- Closes the filler of a spraying drone's tank. It is opened by hand at every refill, with wet gloves.
- Neck: its rim is the datum. The rim is 106 mm outside and 100 mm inside. A male thread, 110 mm with 3 mm pitch, runs from 6 to 20 mm below it, down to the tank's surface.
- A flat rubber gasket, 107 × 98 × 2.5 mm, seals on the rim, squeezed to 2 mm. It must stay in the cap when the cap is off.
- The pumps draw up to 7.2 l/min, and air has to follow through a rubber duckbill valve, 6.5 mm across, without letting liquid slop out.
- Crop chemicals, sunlight, drops onto hard ground.
- 1,000 a year.

Polypropylene stands the chemicals and survives a drop. Sunlight turns the plain grade brittle, within a year or so outdoors, and it would then crack when dropped, so the cap must be moulded in a UV-stabilised grade. The cap is a moulded cup, 118 mm across and 24 mm high, with a 3 mm top. Sixteen round ribs give wet gloves a hold.

At 1,000 a year I turn the thread after moulding, which saves a mould with an unscrewing core. A relief 4 mm wide at the thread's inner end gives the tool room to run out. The thread engages the neck over 11 mm, more than three turns, and the cap's edge ends 1 mm above the tank, so the gasket takes the pressure.

Behind the relief the cup keeps its moulded bore of just over 106 mm. The 107 mm gasket is pressed in there and stays when the cap comes off.

In the middle a 10 mm boss holds the duckbill in a 5.9 mm hole, tight enough to need no clip. A 3 mm hole through the top lets the air in.

CAD program (CadQuery, mm):

```python
"""Filler cap."""

import math
import cadquery as cq

FILLER_D = 110
FILLER_CAP_D = 118
FILLER_CAP_H = 24
CAP_T = 3
CAP_RIBS = 16
VENT_D = 3
CAP_PITCH = 3
FILLER_RELIEF = (9, 13)


def slope(height, angle):
    return height * math.tan(math.radians(angle))


def turned(profile):
    """A body of revolution from (radius, place along the axis) corners."""
    return cq.Workplane("XZ").polyline(profile).close().revolve(360, (0, 0, 0), (0, 1, 0))


def pin(z, d, height, draft=1.0):
    """A drafted boss or core, d across at z and wider at z + height, which may lie below."""
    return cq.Solid.makeCone(
        d / 2, d / 2 + slope(abs(height), draft), abs(height), cq.Vector(0, 0, z), cq.Vector(0, 0, height)
    )


def cap_minor(thread_d):
    return thread_d - 1.1 * CAP_PITCH


def screw_cap(outside, thread_d, height):
    """A ribbed cup as it is moulded, its closed end on z = 0 and its mouth up."""
    r, bore = outside / 2 - 0.8, cap_minor(thread_d) / 2
    cup = turned([(0, 0), (r - 1.5, 0), (r - 0.3, 1.2), (r + 0.2, height), (bore, height), (bore - slope(height - CAP_T, 0.6), CAP_T), (0, CAP_T)])
    rib = pin(2, 2.4, height - 2, 1.2)
    ribs = (
        cq.Workplane("XY")
        .polarArray(r - 0.7, 180 / CAP_RIBS, 360, CAP_RIBS, rotate=False)
        .eachpoint(lambda loc: rib.moved(loc))
    )
    return cup.union(ribs)


def cap_thread(thread_d, height, relief):
    """What the lathe takes out of a cap: the thread, and the relief at its inner end."""
    r, (start, end) = thread_d / 2, relief
    return turned([(r - 4, start), (r + 0.2, start), (r + 0.2, end), (r, end), (r, height), (r - 4, height)])


def filler_cap_moulding():
    return (
        screw_cap(FILLER_CAP_D, FILLER_D, FILLER_CAP_H)
        .union(cq.Workplane(obj=pin(CAP_T + 6, 10, -6)))  # seat of the vent valve
        .cut(cq.Workplane(obj=pin(1.5, 5.9, 10, 0.7)))
        .cut(cq.Workplane("XY").circle(VENT_D / 2).extrude(2))
    )


def make_filler_cap():
    return filler_cap_moulding().cut(cap_thread(FILLER_D, FILLER_CAP_H, FILLER_RELIEF))


result = make_filler_cap()
```
